The battery tray of our cart slides in from one end until its front bar meets two stops, and is then bolted to them. Design the stop; 120 a year.

It hangs from the underside of a flat bearing seat, which spans 529 to 659 mm from the cart's centreline. The tray's bar is 60 mm deep and ends 575 mm from the centreline. Its M16 bolt enters the stop at 545 mm, 80 mm below the seat, along the direction of travel. The tray's side passes at 485 mm and must not touch.

The battery weighs 600 kg, and braking reaches 1.2 m/s² with the cart empty, shared by two stops. The bolt is undone whenever the battery is serviced.

Braking asks very little: 600 × 1.2 / 2 = 360 N on each stop, 80 mm below its weld. In a plate 20 mm thick, with 76 mm of its width under the seat, that is about 6 MPa. The thread sets the thickness instead. The bolt is worked at every battery service, and 20 mm gives an M16 one and a quarter diameters of thread, with no loose nut to hold behind it.

So the stop is a flat S235 plate, 90 × 110 mm, laser-cut, with the thread tapped after welding. It reaches from the seat down to the bar's lower edge, so that the bar lies against it over its full depth. Sideways it runs from 515 to 605 mm, which leaves 30 mm inside the bolt's axis and still clears the passing tray by 30 mm. The two lower corners are rounded to 10 mm.

The part in build123d (millimetres):

```python
"""Tray stop. It hangs under a bearing seat; the tray's front bar runs up against it.

X runs outward from the cart's centreline, and Z lies along the travel. Y runs up from the bottom of the wheel flanges, so the seat's underside is at Y = 425.
"""

from build123d import *

TREAD_R = 250
FLANGE_H = 25
AXLE_Z = TREAD_R + FLANGE_H
PLATE = 15
THICK = 20
SEAT = 150
SEAT_TOP_Z = AXLE_Z + SEAT + PLATE
BAR_W = 60
BAR_Z = 345
TRAY_BOLT_X = 545
TRAY_STOP_X = (515, 605)


def outline(points, rounds=()):
    """A closed outline; rounds: (index of a corner, radius)."""
    with BuildSketch() as sketch:
        with BuildLine():
            Polyline(*points, close=True)
        make_face()
        for index, radius in rounds:
            fillet(sketch.vertices().sort_by_distance((*points[index], 0))[0], radius)
    return sketch.sketch


def plate(shape, thickness, holes=()):
    """A flat plate about its middle plane; holes: (x, y, diameter)."""
    with BuildPart() as part:
        with BuildSketch():
            add(shape)
            for x, y, d in holes:
                with Locations((x, y)):
                    Circle(d / 2, mode=Mode.SUBTRACT)
        extrude(amount=thickness / 2, both=True)
    return part.part


TRAY_THREAD = [(TRAY_BOLT_X, BAR_Z, 16)]

(x0, x1), low, top = TRAY_STOP_X, BAR_Z - BAR_W / 2, SEAT_TOP_Z - PLATE

result = plate(outline([(x0, low), (x1, low), (x1, top), (x0, top)], [(0, THICK / 2), (1, THICK / 2)]), THICK, TRAY_THREAD)
```
